- Joins a cantilever arm to four rail blocks and to the belt that drives it.
- Datum: midway between the blocks, on their mounting faces; x right, z up, "ahead" is away from the rails.
- Blocks: centres at x ±33, z ±62.5; each has four M3 threads, 20 x 25 mm.
- Arm flange, ahead: four M5 screws on 56 x 54 mm and two 4 mm dowels 56 mm apart, all centred at x -17, z 4.5.
- Belt: its back runs 6.5 mm ahead; clamp with four M3 threads on 30 x 22 mm, centred at x 30, z 108.
- A guard sheet at z 91 to 92.5 has a slot from 2 mm behind to 8.5 mm ahead; only x 4 to 59 may pass it.
- At the left end of travel the belt's fixed idler plate reaches over the carriage, from the left to x -7; its underside is at z 82.5.
- Cable shelf: two M4 screws, 12 mm apart, at x 39, z -18.5. Home flag: 4 mm pin at x -7, z -91.5.
- A fixed tray lies at z -104.5.
- Load: 37 N m tipping the arm down; belt 110 N. 200 a year.

Rails, arm and belt all have to be located from one face, so I mill the carriage from a single 6061 plate, 10 mm thick, in two set-ups.

The tipping moment comes in through the M5 screws: 37 / 0.054 = 690 N on the upper pair, 345 N each. They are tapped through the full 10 mm. Pressed dowels keep the arm square when it is taken off. The moment leaves as about 300 N on each rail. The block screws are counterbored 3.5 mm from the front.

The belt lies above the guard, so a tab reaches up through the slot. It is 47 mm wide, from x 8 to x 55. Its front is milled back by 3.5 mm, which leaves 6.5 mm. That puts its face on the belt's back and gives 2 mm of air to either side of the slot. The step starts 3.5 mm below the guard sheet.

The lower edge stops 6 mm above the tray. Left of the tab, the upper edge stops 2 mm below the idler plate. The part is anodised.

The part in FreeCAD (millimetres):

```python
"""X carriage. The brief's datum lies at x 67, y 580, z 402.5 here; ahead is -y."""

import math
import FreeCAD as App
import Part
from FreeCAD import Vector

BACK = Vector(0, 1, 0)


def grid(us, vs):
    return [(u, v) for u in us for v in vs]


def pair(middle, apart):
    return middle - apart / 2, middle + apart / 2


def around(centres, pattern):
    return [(a + u, b + v) for a, b in centres for u, v in pattern]


CLEAR = {2.5: 2.9, 3: 3.4, 4: 4.5, 5: 5.5, 6: 6.6}
SINK = {3: 6, 4: 8, 5: 10, 6: 11}
mgn15 = dict(top=16, holes=grid(pair(0, 20), pair(0, 25)))  # MGN15C
block_sink = 3.5
dowel_press = 0.02  # reamed under for a pressed pin, over for a slip fit
flag_d = 4
post_y = (606, 636)
beam_y = (596, post_y[0])
beam_z = (298, 495)
x_rail_zs = (340, 465)
x_flag = (60, 311)
x_belt = dict(w=15)  # HTD 3M
x_belt_z = 503
carriage_x, carriage_z, carriage_t = (12, 122), (304, 483), 10
carriage_y = beam_y[0] - mgn15["top"] - carriage_t
tab_t, tab_root = 6.5, carriage_z[1] + 7  # the carriage's tab reaches up through the belt guard
tab_y = carriage_y + carriage_t - tab_t
x_blocks = grid((34, 100), x_rail_zs)
x_clamp = (97, x_belt_z + x_belt["w"] / 2)
x_clamp_holes = grid(pair(0, 30), pair(0, 22))
chain_h = 15
chain_end = 20
x_chain_r = 33
x_chain_moving = 96
x_chain_z = beam_z[0] + chain_h / 2
x_shelf_z = x_chain_z + 2 * x_chain_r - chain_h / 2
x_shelf_screws = [(x, x_shelf_z + 20) for x in pair(x_chain_moving + chain_end / 2, 12)]
boom_x = 50
boom_z = 407
root_screws, root_dowels = grid(pair(boom_x, 56), pair(boom_z, 54)), grid(pair(boom_x, 56), [boom_z])


def on_y(y, points):
    return [Vector(x, y, z) for x, z in points]


def outline(y, corners):
    """A polygon; the third number rounds that corner."""
    points = on_y(y, [(x, z) for x, z, r in corners])
    ends = []
    for i, p in enumerate(points):
        r = corners[i][2]
        a = (points[i - 1] - p).normalize()
        b = (points[(i + 1) % len(points)] - p).normalize()
        half = a.getAngle(b) / 2
        reach = r / math.tan(half)
        middle = p + (a + b).normalize() * (r / math.sin(half) - r)
        ends.append((p + a * reach, middle, p + b * reach))
    edges = []
    for (start, middle, end), following in zip(ends, ends[1:] + ends[:1]):
        edges.append(Part.Arc(start, middle, end).toShape())
        edges.append(Part.LineSegment(end, following[0]).toShape())
    return Part.Face(Part.Wire(edges))


def holes(points, d, length, lead_in=0):
    """Plain holes."""
    tools = [Part.makeCylinder(d / 2, length, p, BACK) for p in points]
    if lead_in:
        tools += [Part.makeCone(d / 2 + lead_in, d / 2, lead_in, p, BACK) for p in points]
    return tools


def screw_holes(points, size, length, sunk=0):
    tools = holes(points, CLEAR[size], length)
    if sunk:
        tools += holes(points, SINK[size], sunk)
    return tools


(left, right), (under, top), tab = carriage_x, carriage_z, x_clamp[1] + 16
p = outline(carriage_y, [
    (left, under, 5),
    (right, under, 5),
    (right, tab, 3),
    (x_clamp[0] - 22, tab, 3),
    (x_clamp[0] - 22, top, 6),
    (left, top, 5),
]).extrude(BACK * carriage_t)
p = p.cut(Part.makeBox(right - left, tab_y - carriage_y, tab - tab_root, Vector(left, carriage_y, tab_root)))

drilled = screw_holes(on_y(carriage_y, around(x_blocks, mgn15["holes"])), 3, carriage_t, sunk=block_sink)
drilled += screw_holes(on_y(tab_y, around([x_clamp], x_clamp_holes)), 3, tab_t)
drilled += holes(on_y(carriage_y, root_screws), 5, carriage_t)
drilled += holes(on_y(carriage_y, x_shelf_screws), 4, carriage_t)
drilled += holes(on_y(carriage_y, root_dowels), 4 - dowel_press, carriage_t, lead_in=0.3)
drilled += holes(on_y(carriage_y, [x_flag]), flag_d - dowel_press, carriage_t)

result = p.cut(drilled)
Part.show(result)
```
